Enclose the drives on a robot's outer arm. Origin: elbow axis at the arm's underside, x toward the tool shaft.

- Frame: 126 mm wide, from x = −43 to 222, rim at z = 27. M4 posts at (140, ±45) and (−29, ±32), tops at z = 32.5.
- Connector panel: upper face at z = 171.8, M4 threads at (4, ±29) and (100, ±26.5). Its controls lie within 22 mm of the centre line, as far as x = 97.
- Conduit fitting on the elbow axis: a hexagon 48.5 mm over corners, which may stand at any angle. The cover is threaded over it.
- Tool shaft at x = 175: Ø16, its top between z = 104 and 255, with a collar there, Ø32 over its screw head. Pushed on up to its stop, the top reaches z = 261.
- Tallest motor: z = 142.

The motors run on 200 V. IP20, indoors, rough handling by renters. 4,000 a year; price matters.

A large closed shape at 4,000 a year calls for injection moulding. I choose ABS in a V0 grade, as 200 V motors run beneath it, with a wall of mostly 2.5 mm.

All walls lean so that it leaves the mould: 2° on the 35 mm skirt round the frame and mostly 4° above. The roof is at z = 174.3 and rests on the panel.

Four screws hold it to the posts. Vertical flutes, Ø13 at the bottom, let a key reach them from above, and the plastic under their heads is 4.5 mm thick. Four more go through the roof into the panel.

The window has a Ø50 round end, which passes the hexagon at any angle, and a 44 mm wide slot as far as x = 99 for the controls.

A chimney with a closed top surrounds the shaft. An open mouth would have to be wider than the 32 mm collar, so with the shaft down it would admit a 12.5 mm ball and miss IP20. The chimney is closed at z = 265, which is 4 mm above the shaft at its upper stop. It is 38.2 mm wide inside at the top, and clears the collar by 3.1 mm there. The shaft is hollow, so an 11 mm hole in the top, as wide as the shaft's bore, lets a tool's air tube through. It admits neither the ball nor a 12 mm test finger, so IP20 is kept.

CAD program (CadQuery, mm):

```python
"""Cover."""

import math
import cadquery as cq

OUTER_LINK = 175
CENTRE, QUILL = (0, 0), (OUTER_LINK, 0)
CLEAR = {3: 3.4, 4: 4.5, 5: 5.5, 8: 9}
DRAFT = 1.5


def polar(radius, angles, about=CENTRE):
    return [(about[0] + radius * math.cos(math.radians(a)), about[1] + radius * math.sin(math.radians(a))) for a in angles]


def both_sides(*points):
    return [(x, side * y) for x, y in points for side in (1, -1)]


def lean(height, angle=DRAFT):
    return height * math.tan(math.radians(angle))


PLAN = [(178, 0, 47), (78, -34, 100), (45, -34, 100), (-14, 15, 32), (-14, -15, 32), (45, 34, 100), (78, 34, 100)]  # arcs: x, y, radius
COVER_HIGH, COVER_LEAN, COVER_EDGE = 174.3, 4, 7
COVER_WALL = 2.5
SKIRT_HIGH, SKIRT_LEAN, SKIRT_INSET = 35, 2, 4.7
SLOPE_TOP_X, SLOPE, SLOPE_BLEND = 123, 50, 20
CHIMNEY_D, CHIMNEY_NECK, CHIMNEY_HIGH, CHIMNEY_LEAN, CHIMNEY_HOLE = 46, 184, 267.5, 2.4, 11  # closed above the raised shaft; the hole passes a tool's air tube, but no 12.5 mm ball
COVER_SCREWS = both_sides((140, 45), (-29, 32))
FLUTE_D, FLUTE_FLOOR, FLUTE_LEAN, FLUTE_EDGE = 13, 37, 2.5, 3
PANEL_SCREWS = both_sides((4, 29), (100, 26.5))
WINDOW_D, WINDOW_FRONT, WINDOW_HALF = 50, 99, 22  # the round end passes a conduit fitting's hexagon at any angle
COVER_DECK = SKIRT_HIGH - COVER_WALL


def drafted(d, tip, root, at, angle=DRAFT):
    """A moulded boss or hole, d across at its tip and wider toward its root."""
    radii = (d / 2 + lean(abs(tip - root), angle), d / 2)
    low, high = radii if tip > root else radii[::-1]
    return cq.Workplane("XY").newObject(
        [cq.Solid.makeCone(low, high, abs(tip - root), cq.Vector(x, y, min(tip, root))) for x, y in at]
    )


def hull(arcs, inset=0, z=0):
    """The outline that wraps circles (x, y, radius), given anticlockwise."""
    normals = []
    for (x0, y0, r0), (x1, y1, r1) in zip(arcs, arcs[1:] + arcs[:1]):
        normals.append(math.degrees(math.atan2(y1 - y0, x1 - x0) - math.acos((r0 - r1) / math.hypot(x1 - x0, y1 - y0))))
    spans = [polar(r - inset, (a, a + (b - a) % 360 / 2, b), (x, y)) for (x, y, r), a, b in zip(arcs, normals[-1:] + normals, normals)]
    outline = cq.Workplane("XY", origin=(0, 0, z)).moveTo(*spans[0][0])
    for span, after in zip(spans, spans[1:] + spans[:1]):
        outline = outline.threePointArc(span[1], span[2]).lineTo(*after[0])
    return outline.close()


def at_height(edge, z):
    box = edge.BoundingBox()
    return abs(box.zmin - z) < 0.01 and abs(box.zmax - z) < 0.01


def cover_body(inset):
    """The cover's outside, or the room at that distance inside it."""
    top, step, cap = COVER_HIGH - inset, SKIRT_HIGH - inset, CHIMNEY_HIGH - inset
    crease = SLOPE_TOP_X - lean(inset, SLOPE / 2)

    def rim(e):
        """The edge all round the top and the slope, without the lines across them."""
        return e.BoundingBox().zmin > step + 1 and (abs(e.tangentAt(0.5).y) < 0.999 or e.Center().x < 0)

    def chimney_foot(e):
        return e.geomType() == "ELLIPSE" and math.dist(e.positionAt(0.5).toTuple()[:2], QUILL) < 30

    def flute_rim(e):
        """Where a flute's cone breaks out of the cover."""
        p = e.positionAt(0.5)
        radius = FLUTE_D / 2 + lean(p.z - step, FLUTE_LEAN)
        return (
            e.geomType() != "LINE"
            and e.BoundingBox().zmax > step + 1
            and any(abs(math.dist((p.x, p.y), at) - radius) < 0.01 for at in COVER_SCREWS)
        )

    side = (
        cq.Workplane("XZ", origin=(0, 100, 0))
        .polyline([(-60, 0), (crease + lean(top, 90 - SLOPE), 0), (crease, top), (-60, top)])
        .close()
        .extrude(200)
        .edges(cq.selectors.NearestToPointSelector((crease, 0, top)))
        .fillet(SLOPE_BLEND - inset)
    )
    body = (
        hull(PLAN, SKIRT_INSET + inset - lean(inset, COVER_LEAN), step)
        .extrude(COVER_HIGH - SKIRT_HIGH + 5, taper=COVER_LEAN)
        .intersect(side)
    )
    body = body.edges().filter(rim).fillet(COVER_EDGE - inset)
    body = body.union(drafted(CHIMNEY_D - 2 * inset, CHIMNEY_NECK, SKIRT_HIGH + 10, [QUILL], CHIMNEY_LEAN))
    body = body.edges().filter(chimney_foot).fillet(3 + inset)
    body = body.union(drafted(CHIMNEY_D - 2 * inset - 2 * lean(cap - CHIMNEY_NECK, 1), cap, CHIMNEY_NECK, [QUILL], 1))
    body = body.cut(drafted(FLUTE_D + 2 * inset, step, COVER_HIGH + 1, COVER_SCREWS, FLUTE_LEAN))
    if not inset:
        body = body.edges().filter(flute_rim).fillet(FLUTE_EDGE)
        body = body.union(hull(PLAN, SKIRT_INSET + FLUTE_EDGE / 4, step).extrude(FLUTE_FLOOR - step, taper=COVER_LEAN))
    body = body.union(hull(PLAN, inset).extrude(step, taper=SKIRT_LEAN))
    if not inset:
        body = body.edges().filter(lambda e: at_height(e, step)).edges(">X").fillet(1.5)
    return body


def cover_window(depth):
    return (
        cq.Workplane("XY", origin=(0, 0, COVER_HIGH))
        .circle(WINDOW_D / 2)
        .extrude(-depth)
        .moveTo(WINDOW_FRONT / 2, 0)
        .rect(WINDOW_FRONT, 2 * WINDOW_HALF)
        .extrude(-depth)
        .edges("|Z")
        .fillet(5)
    )


def make_cover():
    return (
        cover_body(0)
        .cut(cover_body(COVER_WALL))
        .cut(cover_window(COVER_WALL + 0.1))
        .cut(drafted(CLEAR[4], COVER_DECK, FLUTE_FLOOR, COVER_SCREWS))
        .cut(drafted(CLEAR[4], COVER_HIGH - COVER_WALL - 0.1, COVER_HIGH, PANEL_SCREWS))
        .cut(drafted(CHIMNEY_HOLE, CHIMNEY_HIGH - COVER_WALL - 0.1, CHIMNEY_HIGH, [QUILL]))
    )


result = make_cover()
```
